Under the brow of a store robot's hood, a depth camera looks out through a cut-out. Wanted is a dark surround that fills the cut-out from inside, hides the bracket and leaves the camera's view free.

Measured up the sloping, flat inner face of the hood, from its lower seam:
- Cut-out: a trapezoid, open at the seam, 86 mm wide there and 58 mm wide at its top, 49 mm up.
- Camera: square to the slope, 26 mm up on the middle line. Two lenses of 8 mm, 10 mm apart, with tips 23 mm behind the surround's front. The field is 54 degrees across and 38 upright.
- Its flash must not be mirrored back.
- The body below begins at the seam; stay 2 mm above it.
- No fixing may show from outside.
- 150 a year.

The piece is flat, so a laser-cut blank of 2 mm tinted acrylic is enough. Its colour hides the bracket, and it is bonded behind the hood, so nothing shows outside.

The outline is a trapezoid, 110 mm wide at the bottom and 84 mm at the top, from 4 to 52 mm up the slope. It laps the hood by about 13 mm at each side, which is the real glue face, and by some 2.6 mm along the top. The lower edge stays clear of the body.

Clear plastic in front of the lenses would mirror the flash, so the camera looks through an open hole of 50 x 28 mm, centred 26 mm up. At 23 mm from the lens tips the view needs 23 x tan 27° + 5 + 4 = 21 mm to each side and 23 x tan 19° + 4 = 12 mm up and down. The hole gives 25 and 14 mm.

CAD program (FreeCAD, mm):

```python
"""Brow window."""

import FreeCAD as App
import Part
from FreeCAD import Vector

LENS_T = 2
BROW_EYE = (50, 28, 4)
BROW_EYE_AT = 26


def polygon(points, radius=0.0):
    corners = [Vector(x, y, 0) for x, y in points]
    outline = Part.makePolygon(corners + corners[:1])
    plate = Part.Face(outline).extrude(Vector(0, 0, LENS_T))
    if radius:
        upright = [e for e in plate.Edges if e.BoundBox.ZLength > LENS_T / 2]
        plate = plate.makeFillet(radius, upright)
    return plate


def rounded(size, at=(0, 0)):
    """A rounded rectangle (width, height, radius) about a point."""
    width, height, radius = size
    x, y = at[0] - width / 2, at[1] - height / 2
    return polygon(
        [(x, y), (x + width, y), (x + width, y + height), (x, y + height)], radius
    )


window = polygon([(-55, 4), (55, 4), (42, 52), (-42, 52)], 3)
window = window.cut(rounded(BROW_EYE, (0, BROW_EYE_AT)))

result = window
Part.show(result)
```
